Design the anchor that ties one bumper arm to the frame of a 120 kg patrol robot; 400 a year.

The datum is the midpoint between the arm's two screws, on the sloping underside of the nose.

- The arm is held by two M6 screws, 30 mm apart down the slope. They pass through a 1.9 mm body panel, which lies on the anchor's outer face.
- The frame member is a mild steel tube, 28.6 mm wide, running fore and aft. Its inner side is 27.7 mm outboard of the datum. Its end is mitred to the slope, and the cut face runs from 2 mm above the datum to 43 mm below it, measured along the slope.
- With the drives stalled against a wall, each arm pushes back with 305 N, horizontally. The slope stands at 40 degrees to the horizontal.
- The screws are undone at repairs, with no access from behind.
- It sits in road spray.

The screws lie inboard of the tube, so the anchor is a short cantilever. I cut it by laser from 6.35 mm S235 plate, 60 by 70 mm, and weld it to the mitred end of the tube.

The push has a component of 305 x sin 40 = 196 N across the plate. At 27.7 mm from the tube that is 5.4 N m. The plate overlaps the tube's cut face by 32 mm along the slope. Counting only that width, the stress is 5,400 / (32 x 6.35² / 6) = 25 MPa, which leaves room for knocks.

The thickness also gives the M6 threads six full turns, so the plate is simply tapped through and needs no nut behind it. The outer edge ends flush with the tube's outer side. The plate is flat, so the body panel lies evenly on it, and the corners have a 2 mm radius. Against the spray it is painted with the frame after welding, its threads plugged meanwhile, and the screws go in with medium thread locker.

The part in CadQuery (millimetres):

```python
"""Chin plate. The origin is on the welded face, 8.25 mm behind the datum; y points outboard, and z out of the nose through the body panel."""

import cadquery as cq

SLAB = 6.35
ARM_X = 171
TUBE = 28.575
RAIL_X = 200
HALF = TUBE / 2
FRAME_X = RAIL_X + HALF

y0, y1 = -14, FRAME_X - ARM_X + 13

result = (
    cq.Workplane("XY", origin=(0, y0, 0))
    .box(60, y1 - y0, SLAB, centered=(True, False, False))
    .edges("|Z")
    .fillet(2)
    # Threads at their major diameter
    .faces(">Z")
    .workplane(origin=(0, 0, SLAB))
    .pushPoints([(-15, 0), (15, 0)])
    .hole(6)
)
```
